The vibrating blade of a plastering machine is backed by a box tube. Mortar that gets into the tube sets there and adds weight, so each end has to be shut for good.

- Tube: stainless steel, 25.4 x 76.2 mm outside, 3 mm wall, outer corners rounded 4 mm, ends sawn square.
- Room beyond the tube's end: 10 mm.
- It shakes at 3,000 a minute all day, and is hosed and scraped clean. Nothing may work loose.
- No other load.
- Two to a machine, so 400 a year.

A push-in plastic plug would be the cheap answer, but one that shakes all day works out. I weld on a flat cap instead, laser-cut from 3.04 mm stainless 304 to match the tube and its wall.

The cap is 23.4 x 74.2 mm, 1 mm smaller than the tube on every side. That step is the seat for the weld, so the bead need not stand out past the tube's faces. The cap still covers 2 mm of the 3 mm wall all round. Its corners are rounded 3 mm, which keeps the step even round the tube's 4 mm corners.

It lies on the end rather than in it, so the tube's inside corners and weld seam need no fitting. The edges are tumbled before welding.

The model, in CadQuery:

```python
"""Stiffener cap."""

import cadquery as cq

T_WALL = 3.04
TUBE_R = 4
STIFFENER_D = 25.4
STIFFENER_H = 76.2

# Keeps mortar out of the tube
result = (
    cq.Workplane("XY")
    .rect(STIFFENER_D - 2, STIFFENER_H - 2)
    .extrude(T_WALL)
    .edges("|Z")
    .fillet(TUBE_R - 1)
)
```
